- Closes the rear of a drone's battery, carries its handle and holds the cell monitor board.
- Datum: rear edge of the case y 0, forward positive; x and z from the case's centre, mm.
- Case: 96 x 69 inside, with 2 mm corners. M3 screws enter through its top and bottom walls at x ±42, y 48.
- The cell block starts at y 141.
- Handle: two M5 screws from inside, at x ±36, z 0.
- Monitor board: 60 x 48 x 1.6, four holes on 52 x 40 for 2.2 mm tapping screws. It must come out together with the cap, with free space above for its leads.
- Pulls on the handle reach 150 N when the 4.9 kg pack is jerked.
- The joint is sealed against rain.
- 40 a year.

I treat the cap as a drawer: face, sides and floor in one nylon powder print, so the board can be wired in the open and then slid in.

The face is 3 mm thick and sits 2 mm inside the case's edge. Behind it an 8 mm skirt, 0.2 mm clear of the case all round, gives the sealant a long path.

The handle's pull must not rest on sealant. Its screws are 8 mm from the two side cheeks, which run forward to four lugs with M3 inserts at the case screws. Shared by four, 150 N is 38 N a screw.

The floor ends 80 mm in from the face's outside, well short of the cells. Four 6 mm posts hold the board about 9 mm above the case's floor, clear of any damp there, with most of the height left free for folded leads.

The model, in CadQuery:

```python
"""End cap. A drawer with the handle on its face and the monitor board on its floor. Its skirt is bedded in sealant.

The case's rear edge, y 0 in the brief, lies at y = -462 here; x and z start from the case's centre, as there.
"""

import cadquery as cq

M5_CLEAR = 5.5
M3_INSERT = 4
INSERT_BOSS = 8.5
PILOT_22 = 1.7
PRINT_PLAY = 0.4  # across a sintered socket, or in a seam between two sintered pieces
PACK_W = 100
PACK_H = 73
PACK_Z = 85
PACK_R = 4
PACK_WALL = 2
PACK_MID = PACK_Z + PACK_H / 2
LUG_H = 4
PACK_SCREW_X = 42
END_FACE, END_T, END_SKIRT, END_SCREW_Y, END_DEPTH = -460, 3, 8, -414, 80
HANDLE_X = 36
MONITOR_Y = -410
MONITOR_Z = 96
MONITOR_HOLE = (26, 20)
PACK_INSIDE = tuple((size - PRINT_PLAY) / 2 - PACK_WALL for size in (PACK_W, PACK_H))


def block(width, length, height, y, z=0):
    """A block centred on x and z, running forward from y."""
    return cq.Workplane("XY", origin=(0, y, z)).box(width, length, height, centered=(True, False, True))


def screw_lugs(z):
    """Lugs under the case's roof and over its floor, for its screws."""
    return (
        cq.Workplane("XY", origin=(0, END_SCREW_Y, z))
        .pushPoints([(-PACK_SCREW_X, 0), (PACK_SCREW_X, 0)])
        .circle(INSERT_BOSS / 2)
        .extrude(LUG_H)
    )


wide, high = PACK_INSIDE
inner = END_FACE + END_T
board_z = MONITOR_Z - PACK_MID

skirt = block(2 * wide, END_T + END_SKIRT, 2 * high, END_FACE).edges("|Y").fillet(PACK_R - PACK_WALL)
hollow = block(2 * wide - 4, END_SKIRT, 2 * high - 4, inner).edges("|Y").fillet(PACK_R - PACK_WALL)
floor = block(2 * wide - 4, END_DEPTH - END_T, 2, inner, 1 - high)
sides = (
    cq.Workplane("XY", origin=(0, inner, 0))
    .pushPoints([(3 - wide, 0), (wide - 3, 0)])
    .box(2, END_SCREW_Y - M3_INSERT / 2 - inner, 2 * high, centered=(True, False, True))
)
inserts = (
    cq.Workplane("XY", origin=(0, END_SCREW_Y, -high))
    .pushPoints([(-PACK_SCREW_X, 0), (PACK_SCREW_X, 0)])
    .circle(M3_INSERT / 2)
    .extrude(2 * high)
)
bosses = (
    cq.Workplane("XY", origin=(0, MONITOR_Y, -high))
    .rarray(2 * MONITOR_HOLE[0], 2 * MONITOR_HOLE[1], 2, 2)
    .circle(6 / 2)
    .extrude(board_z + high)
)
pilots = (
    cq.Workplane("XY", origin=(0, MONITOR_Y, board_z))
    .rarray(2 * MONITOR_HOLE[0], 2 * MONITOR_HOLE[1], 2, 2)
    .circle(PILOT_22 / 2)
    .extrude(-6.5)
)
handle_holes = (
    cq.Workplane("XZ", origin=(0, END_FACE, 0))
    .pushPoints([(-HANDLE_X, 0), (HANDLE_X, 0)])
    .circle(M5_CLEAR / 2)
    .extrude(-END_T)
)

result = (
    skirt.cut(hollow)
    .union(floor)
    .union(sides)
    .union(screw_lugs(-high))
    .union(screw_lugs(high - LUG_H))
    .cut(inserts)
    .union(bosses)
    .cut(pilots)
    .cut(handle_holes)
)
```
